- Holds the magnet by which a servo reads its output angle. Datum: the foot of the steel output shaft; the holder hangs below it.
- Shaft: 3.99 mm across, with a 2 mm hole 3 mm deep in its foot.
- Shaft and holder pass together through a bearing of 4 mm bore at assembly.
- Magnet: disc of 3 x 2 mm, magnetised across its diameter. Steel close behind it would weaken the field at the sensor.
- Sensor chip: top about 3.5 mm below the datum, on the axis; it wants 1 mm of air to the magnet.
- Turns at up to 115 rpm; no load but its own weight.
- 1,500 a year.

The chip's place puts the magnet's face 2.5 mm below the shaft, so the head is 2.5 mm high. The magnet is 2 mm thick and sits flush in its pocket, with 0.5 mm of metal between it and the steel. That metal must not be magnetic. Brass C360 is not, and it turns easily to these small sizes from bar.

The head is 3.9 mm across to pass the 4 mm bearing. A pocket of 3.1 mm leaves 0.4 mm of wall and a thin gap for adhesive.

A stem of 1.98 mm, 2.5 long, centres the holder in the shaft's hole. The hole's last 0.5 mm takes surplus adhesive. With so little load, bonding is enough for both joints. Chamfers of 0.1 mm ease the magnet and stem in.

The part in CadQuery (millimetres):

```python
"""Magnet holder. Keeps the magnet away from the steel shaft, and passes through the lower bearing with it.

z = 0 is the magnet's face, at the underside of the head; the shaft's foot is at z = 2.5, and the stem points up into it.
"""

import cadquery as cq

GLUE_PLAY = 0.02
GEAR_CHAMFER = 0.1
MAGNET_D = 3
MAGNET_H = 2
MAGNET_PLAY = 0.1
HOLDER_D = 3.9
HOLDER_H = 2.5
STEM_D = 2
STEM_L = 2.5

holder = (
    cq.Workplane("XY")
    .circle(HOLDER_D / 2)
    .extrude(HOLDER_H)
    .faces(">Z")
    .workplane()
    .circle((STEM_D - GLUE_PLAY) / 2)
    .extrude(STEM_L)
    .faces("<Z")
    .workplane()
    .hole(MAGNET_D + MAGNET_PLAY, MAGNET_H)
    .faces("<Z or >Z")
    .edges()
    .chamfer(GEAR_CHAMFER)
)

result = holder
```
